The equipment deck in our rack unit is a 2.5 mm galvanised steel sheet, held only at its two side edges, 438 mm apart. It needs two identical ribs underneath, running from side to side, so 800 a year. The worse loaded one takes 80 N from a transformer and its neighbours.

Measure from the deck's underside and the rib's own centreline. The underside is flat to 214 mm either side of the middle. A cover lies 10.5 mm below it, and the rib must not touch that cover under load. Pressed nuts already sit under the deck: on the centreline (8.7 mm across, screw ends reaching 5 mm down), at 10 mm to either side, and at 33 mm to either side (both 7.9 mm across). Dry indoor air.

With only 10.5 mm of height and nuts along the centreline, a flat bar or a solid rib is out. A hat section straddles the nuts. I fold it from 1 mm galvanised steel, cut by laser, which spot welds readily to the deck.

It is 10 mm high, leaving 0.5 mm to the cover. The legs are 32 mm apart outside, so the nuts and screw ends fit inside its 9 mm depth. The brims reach 28 mm from the centreline and stop 1 mm short of the outer nuts. At 426 mm long it stays on the flat of the deck.

Together with the 56 mm strip of deck it is welded to, the second moment is about 3,400 mm⁴. Then 80 N at mid-span gives 80 x 438³/(48 x 210,000 x 3,400) = 0.2 mm, less than the gap.

CAD program (build123d, mm):

```python
"""Stiffener, drawn upside down: z = 0 is the deck's underside, z points down to the cover, and the length runs along y."""

from build123d import *

STIFFENER = (1, 32, 10, 56)
STIFFENER_L = 426


def folded(thickness, *points):
    """The section of a sheet along its middle line, bent at an inner radius of one thickness."""
    with BuildSketch() as section:
        with BuildLine():
            FilletPolyline(*points, radius=1.5 * thickness)
        trace(line_width=thickness)
    return section.sketch


def hat(t, span, height, width):
    half = [((span - t) / 2, height - t / 2), ((span - t) / 2, t / 2), (width / 2, t / 2)]
    return Plane.XZ * folded(t, *[(-x, z) for x, z in reversed(half)], *half)


with BuildPart() as stiffener:
    extrude(hat(*STIFFENER), STIFFENER_L / 2, both=True)

result = stiffener.part
```
